Please design the belly cover of a tracked robot. It closes a 656 x 192 mm hatch in the hull's flat underside, which measures 710 x 248 mm. Centre everything on the hatch.

It seats on 22 stops with M4 threads, 2 mm proud of the hull, with a foam seal between. They stand at y = ±106.5 mm, every 85 mm from x = -340 to 340, and at both ends also at y = ±35.5 mm.

The robot may ground on a stone, with its whole laden weight of 935 N on the middle of this part, and then drag itself off. Nothing may stick out below to catch. Inside, the nearest cable hangs 6.3 mm above it. It comes off whenever the electronics need service. Yearly number: 100.

The stone decides the thickness. Treated as a long plate on rows 213 mm apart, a 4 mm sheet gives 0.017 x 935 x 213² / 410,000 = 1.8 mm, well short of the cable. I estimate a stress of 120 MPa, still to be tested, against a yield of 193 for 5052-H32. In 3 mm sheet the same load would reach 120 x 16 / 9 = 213 MPa and leave a dent.

Ribs would stiffen a thinner sheet, but below they would catch on the stone, and above they would take the cables' room. So the cover stays flat: 700 x 232 mm with 10 mm corners, which covers the stops and still lies within the hull's flat underside.

The laser cuts the outline. The 22 holes are drilled to 4.5 mm and countersunk to 9 mm at 90°, so M4 countersunk heads lie flush. The countersink goes 2.25 mm deep and leaves 1.75 mm of straight hole under the head.

The cover's lower face lies 6 mm below the hull, where a square edge would catch a stone that slides in from the hull's ends. So the lower edge has a 3 mm chamfer at 45° all round, milled after the laser, which lifts the cover over the stone and still leaves 2 mm beside the countersinks. The upper 1 mm of the edge stays straight, 2 to 3 mm below the hull, where only a sharp point could reach it.

The model, in CadQuery:

```python
"""Cover, drawn upside down: it seats on the stops at z = 0, and its countersunk face at z = 4 looks at the ground."""

import cadquery as cq

MEDIUM = 4
M4_CLEAR = 4.5
COVER, COVER_R = (700, 232), 10
COVER_T, COVER_SINK = MEDIUM, 9  # the belly: it bears the laden robot on a stone, and its ISO 10642 screws lie flush
COVER_EDGE = 3  # chamfer toward the ground, which lifts the cover over a stone
COVER_PITCH = (85, 71)
COVER_HOLES = [(i * COVER_PITCH[0], (j - 1.5) * COVER_PITCH[1]) for i in range(-4, 5) for j in range(4) if abs(i) == 4 or j in (0, 3)]

cover = (
    cq.Workplane("XY")
    .rect(*COVER)
    .extrude(COVER_T)
    .edges("|Z")
    .fillet(COVER_R)
    .faces(">Z")
    .edges()
    .chamfer(COVER_EDGE)
    .faces(">Z")
    .workplane(origin=(0, 0, COVER_T))
    .pushPoints(COVER_HOLES)
    .cskHole(M4_CLEAR, COVER_SINK, 90)
)

result = cover
```
